Water thrown up by the wheel must not follow the axle into the bay with the electronics. Close the gap where the axle leaves the housing.

The axle is 16 mm across and does not turn. Along it, count from the frame's end face. Two plastic housing halves form an end wall from about 3 to 5.5 mm, and a turning motor cover begins at 7 mm. Touching the cover would wear the seal and brake the wheel.

The opening in the wall is 23 mm wide. Its bottom is a half circle of 11.5 mm radius about the axle, its top is flat, 11.5 mm above the axis. The halves meet 6 mm above the axis. The axle is laid into the upper one from below, and the lower one closes last.

There is no load beyond splashes and small shifts of the housing. It sees road water, sun and frost. 100,000 a year.

Nothing turns against this seal, so a plain washer squeezed on all sides is enough, and no lip is needed. It is die-cut from 3 mm EPDM sheet, which stands weather and frost and needs no mould.

The hole is 15.2 mm, so the washer is stretched on the 16 mm axle and stays put while the housing is closed. Outside it copies the opening, round below and square above, but 0.4 mm larger all round. The two housing halves press it home as they meet. The square corners also stop it from turning.

It sits from 2.6 to 5.6 mm, in the wall's plane, which leaves 1.4 mm to the turning cover.

The model, in CadQuery:

```python
"""Axle seal."""

import cadquery as cq

SEAL_R = 11.5
SEAL_T = 3
SQUEEZE = 0.4
AXLE_D = 16


def make_axle_seal():
    """It is stretched on the axle, between frame and motor cover, and squeezed in the notches of both shells.

    z runs along the axle toward the wheel, from the seal's inner face, 2.6 mm from the frame's end face; -y is up.
    """
    radius = SEAL_R + SQUEEZE
    return (
        cq.Workplane("XY")
        .moveTo(-radius, -radius)
        .lineTo(radius, -radius)
        .lineTo(radius, 0)
        .threePointArc((0, radius), (-radius, 0))
        .close()
        .moveTo(0, 0)
        .circle(AXLE_D / 2 - SQUEEZE)
        .extrude(SEAL_T)
    )


result = make_axle_seal()
```
